The carriage of a hand-pushed slide hangs on a guide rod and needs a second rod behind it, so that it can't roll. That second rod is your part.

Measure from the near end plate's inner face; the far one is at 455 mm. Each end sits in a seat with a 6 mm bore that runs from the plate's inner face to 5 mm outside it. The seats can be turned to adjust the rod, so it must not be clamped in them. It has to go in lengthwise through a 14 mm hole in the far plate, with the frame closed.

A plastic shoe made for 12 mm f7 shafting slides on it, with a bronze leaf pressing from below. The shoe's middle runs from 95 to 395 mm. It hangs 5 mm above the floor pan, and sag may use half of that.

Worst load: 190 N down, when someone leans on the back edge of the instrument. Iron dust and drizzle. Five a year.

Bought 12 mm f7 shafting, hardened, ground and chromed, already has the surface that the shoe and the leaf need in the dust. Only its ends are turned.

At mid-span 190 N bends it by 190 x 455³/(48 x 210,000 x 1,018) = 1.7 mm, within the 2.5 mm allowed. A 10 mm rod would sag by 3.6 mm. The stress is 127 MPa.

Each end steps down to a 5.96 mm journal that turns freely in its seat. The shoulders stop 0.5 mm short of the plates, so the rod never jams between them. Outside the seats, a groove 4 mm in diameter and 0.8 mm wide takes an E-clip, with 0.3 mm of play. Clips, unlike nuts, leave the seats free to turn. The full 12 mm passes through the far plate's hole, so the rod goes into the closed frame and can be drawn out of it again.

The model, in build123d:

```python
"""Rear rod."""

from build123d import *

SPAN = 455  # between the end plates
ROD_D = 12
PLATE_T = 1.5
SPIGOT_D = 6
SPIGOT_PLAY = 0.04
ROD_PLAY = 0.03  # f7 shafting is 0.016 to 0.034 under 12
SEAT_T = 2
CLIP_GROOVE = (4, 0.8)
REAR_END_L = 8
CLIP_PLAY, REAR_CLEAR = 0.3, 0.5
CLIP_AT = 2 * PLATE_T + SEAT_T + CLIP_PLAY
ROD_R = (ROD_D - ROD_PLAY) / 2


def section(*points, plane=Plane.XZ):
    """A closed outline of straight lines; on XZ it is half of a turned piece, as radius and height."""
    with BuildSketch(plane) as outline:
        with BuildLine():
            Polyline(*points, close=True)
        make_face()
    return outline.sketch


def rear_rod_end():
    """Radius and distance from the plate's inner face: shoulder, journal and clip groove."""
    r, spigot, root, groove_end = ROD_R, (SPIGOT_D - SPIGOT_PLAY) / 2, CLIP_GROOVE[0] / 2, CLIP_AT + CLIP_GROOVE[1]
    return [(r, -REAR_CLEAR - 1), (r - 1, -REAR_CLEAR), (spigot, -REAR_CLEAR), (spigot, CLIP_AT), (root, CLIP_AT), (root, groove_end),
            (spigot, groove_end), (spigot, REAR_END_L - 0.5), (spigot - 0.5, REAR_END_L), (0, REAR_END_L)]


with BuildPart() as rod:
    revolve(section(*[(r, -z) for r, z in rear_rod_end()[::-1]], *[(r, SPAN + z) for r, z in rear_rod_end()]), Axis.Z)

result = rod.part
```
